An underwater vehicle carries two lamps on the front of a 10 mm plate, each through a 12.2 mm hole, with 20 mm of room round the lamp's axis, but only 17.9 mm over the first 4 mm in front of the plate, where a screw's head stands above the lamp. The body takes a 23 mm LED board that gives off 2.4 W, held by M2 screws 17 mm apart, and a clear window 28 mm across with a 7 mm long O-ring spigot for a 24 mm bore, kept in by a ring threaded M30 x 1. A 4.6 mm cable, whose cores need a 3.6 mm way, enters from behind and must be sealed at 0.69 MPa in fresh water, and the board has to lift out on about 60 mm of spare wire; 200 a year.

Turned 6061 carries the LEDs' heat straight to the water, and everything here is round. It is anodised.

The rear is an M12 x 1 stud, 18 mm long, enough for the plate and a 6 mm nut. The cable is potted inside it, in a cup 7.5 mm wide and 19 deep, so the fixing is also the cable entry and the hole in the plate needs no seal. The wall at the thread's root is 1.55 mm.

The head is 34 mm across, inside the 20 mm radius allowed, and clears the screw's head above it by 0.9 mm. The board lies on a floor 21 mm from the plate. A well 10 mm wide and 18.5 deep in that floor stores the spare wire in a coil, and the ring of floor round it takes the heat.

The 24 mm bore is 12 mm deep, so the window's spigot ends 5 mm above the floor and clears board and screw heads. Its mouth flares to 25.4 mm for the O-ring.

CAD program (OpenSCAD, mm):

```openscad
// Lamp body. z = 0 on the plate's front face, and z runs forward. Its lead is potted in the M12 x 1 stud; the window's ring screws on M30 x 1.

$fn = 96;
eps = 0.01;

SEAL_LEAD = [0.7, 1.9];  // 20 degree lead-in of a sealing bore; its mouth is wider than the stretched O-ring
THREAD_DEPTH = 0.7;
LEAD_CUP = [7.5, 19];  // diameter, depth
LEAD_CORES = 3.6;
LAMP_D = 34;
LAMP_SHOULDER = 26;
LAMP_FACE = 33;
LAMP_THREAD = 30;
LAMP_BORE = 24;
LAMP_FLOOR = 21;
LAMP_WELL = [10, 2.5];  // diameter, z of its floor
STUD_D = 12;
STUD_L = 18;
STUD_THREAD = 10;
RELIEF_W = 2;
LAMP_BOARD_PITCH = 17;
LAMP_BOARD_THREAD = 5.5;
SIDES = [1, -1];  // port, starboard

// Corners of a sealing bore's lead-in, from its mouth inward.
function seal_mouth(bore, at, way) =
    [[bore / 2 + SEAL_LEAD[0], at], [bore / 2, at + way * SEAL_LEAD[1]]];

r = LAMP_D / 2;
stud = STUD_D / 2;
thread = LAMP_THREAD / 2;
bore = LAMP_BORE / 2;
way = LEAD_CORES / 2;
relief = STUD_THREAD - STUD_L;
cup_r = LEAD_CUP[0] / 2;
cup_z = LEAD_CUP[1] - STUD_L;
well_r = LAMP_WELL[0] / 2;
well_z = LAMP_WELL[1];

module half_section() {
    polygon(concat(
        [
            // stud
            [cup_r, -STUD_L],
            [stud - THREAD_DEPTH, -STUD_L],
            [stud, THREAD_DEPTH - STUD_L],
            [stud, relief],
            [stud - THREAD_DEPTH, relief],
            [stud - THREAD_DEPTH, relief + RELIEF_W],
            [stud, relief + RELIEF_W],
            [stud, 0],
            // body and the ring's thread
            [r - 2, 0],
            [r, 2],
            [r, LAMP_SHOULDER],
            [thread - THREAD_DEPTH, LAMP_SHOULDER],
            [thread - THREAD_DEPTH, LAMP_SHOULDER + RELIEF_W],
            [thread, LAMP_SHOULDER + RELIEF_W],
            [thread, LAMP_FACE - THREAD_DEPTH],
            [thread - THREAD_DEPTH, LAMP_FACE]
        ],
        seal_mouth(LAMP_BORE, LAMP_FACE, -1),
        [
            // bore, well and the lead's way
            [bore, LAMP_FLOOR],
            [well_r, LAMP_FLOOR],
            [well_r, well_z],
            [way, well_z],
            [way, cup_z],
            [cup_r, cup_z]
        ]
    ));
}

difference() {
    rotate_extrude() half_section();

    // board screws
    for (s = SIDES)
        translate([s * LAMP_BOARD_PITCH / 2, 0, LAMP_FLOOR - LAMP_BOARD_THREAD])
            cylinder(d = 2, h = LAMP_BOARD_THREAD + eps);
}
```
